Please design the hard stop for a two-axis joint. Two of these face each other, one on each half of the joint, and must meet at a bend of 48° toward any side. They also keep a rubber bellows off the gears inside.

Datum: the joint's centre, with x along the half's axis.
- The mounting flange's face is at x = 38. It has M2 threads 32 mm either side of the axis. Two sides of the flange are cut flat, 27 mm from the axis and parallel to the line of these threads. Tips of M2.5 screws may stand out of it on a 64 mm circle, at 30, 150, 210 and 330° from the line of the M2 threads.
- A Ø69 bore round that face can centre the part.
- The frame's arms fill Ø56.4 behind x = 20, and Ø53 ahead of it.
- The bellows comes in to a radius of about 31 mm when bent.

Both drives together can push into the stop with 13 N m. The space is dry, with some grease. 120 a year.

Two equal cones whose points lie at the joint's centre touch along a line at the same bend on every side. For 48° each rim therefore slopes at 24°. That is a turned face, so the whole part is turned from tube and drilled in a jig.

The contact lies about 31 mm from the centre, so 13 N m gives 420 N. The rim is 2.2 mm thick to take it. Behind the rim the wall drops to 0.8 mm: Ø58.8 outside, to stay off the rubber, and Ø57.2 inside, 0.4 mm clear of the arms. Spread over 15 mm of that wall, the push squeezes it with 35 MPa. But the 24° slope also turns 170 N of the push inward. If the rim carries that alone, as a ring, it bends with 0.24 × 170 × 28.3 = 1150 N mm. A rim that ended at x = 15 would be a ring 2.4 mm long and see 600 MPa, while 6061-T6 yields at 275. The wall helps, but nothing shows that it helps enough. So the rim reaches back to x = 17, which makes the ring 4.4 mm long, and the metal is 7075-T6: the ring alone then sees 325 MPa, against a yield of 500. Where that alloy isn't stocked as tube, bar serves. Behind the rim the bore has widened to Ø57.2 by x = 18.4, ahead of the arms' step at x = 20. The rim's outer edge is rounded R0.5, since rubber moves past it.

A 1.2 mm foot of Ø68.9 centres in the bore and lies flat on the flange, which takes the push directly, except at its two flats. There the wall bridges 24 mm; as a beam 18 mm high and 0.8 mm thick, it bends to 58 MPa under 420 N. Two screws only hold it there. Four Ø2.9 holes leave room for the other screws' tips.

CAD program (FreeCAD, mm):

```python
"""Stop collar, of aluminium 7075-T6. Shields the bellows from the gears. Its rim is a cone about the joint's centre, and meets the other collar's at the same bend all round.
Here z runs from the joint's centre along the half's axis (the brief's x), and x along the line of the M2 threads."""

import math
import FreeCAD as App
import Part
from FreeCAD import Vector

BEND_STOP = 48
LEAD_IN = 0.3
M25_CLEAR = 2.9
NOSE_BORE = 69
TUBE_PCD = 64
TUBE_SCREWS = (30, 150, 210, 330)
FLANGE_D = NOSE_BORE - 0.1
FLANGE_FROM = 38
STOP_D, STOP_BORE, STOP_RIM_BORE, STOP_RIM_TO, STOP_FOOT_T, STOP_EDGE_R = 58.8, 57.2, 54.4, 17, 1.2, 0.5  # the rim is long enough to bear the push's inward part as a ring
STOP_SCREWS, M2_CLEAR = [(-TUBE_PCD / 2, 0), (TUBE_PCD / 2, 0)], 2.2


def polar(radius, angle):
    return radius * math.cos(math.radians(angle)), radius * math.sin(math.radians(angle))


def outline(points):
    """A closed face in the XZ plane through points."""
    corners = [Vector(x, 0, z) for x, z in points]
    return Part.Face(Part.makePolygon(corners + corners[:1]))


slope = math.tan(math.radians(BEND_STOP / 2))
r, bore, rim, foot = STOP_D / 2, STOP_BORE / 2, STOP_RIM_BORE / 2, FLANGE_FROM - STOP_FOOT_T
front = (rim + LEAD_IN) * slope
collar = outline([(rim, front), (rim + LEAD_IN, front), (r, r * slope), (r, foot), (FLANGE_D / 2, foot), (FLANGE_D / 2, FLANGE_FROM - LEAD_IN),
                  (FLANGE_D / 2 - LEAD_IN, FLANGE_FROM), (bore + 1, FLANGE_FROM), (bore, FLANGE_FROM - 1),
                  (bore, STOP_RIM_TO + bore - rim), (rim, STOP_RIM_TO)]).revolve(Vector(0, 0, 0), Vector(0, 0, 1), 360)
edges = [e for e in collar.Edges if isinstance(e.Curve, Part.Circle) and abs(e.CenterOfMass.z - r * slope) < 1e-3]
collar = collar.makeFillet(STOP_EDGE_R, edges)

holes = [Part.makeCylinder(M2_CLEAR / 2, FLANGE_FROM + 1, Vector(x, y, 0)) for x, y in STOP_SCREWS]
for angle in TUBE_SCREWS:  # room for the tips of the M2.5 screws
    x, y = polar(TUBE_PCD / 2, angle)
    holes.append(Part.makeCylinder(M25_CLEAR / 2, FLANGE_FROM + 1, Vector(x, y, 0)))

result = collar.cut(holes)
Part.show(result)
```
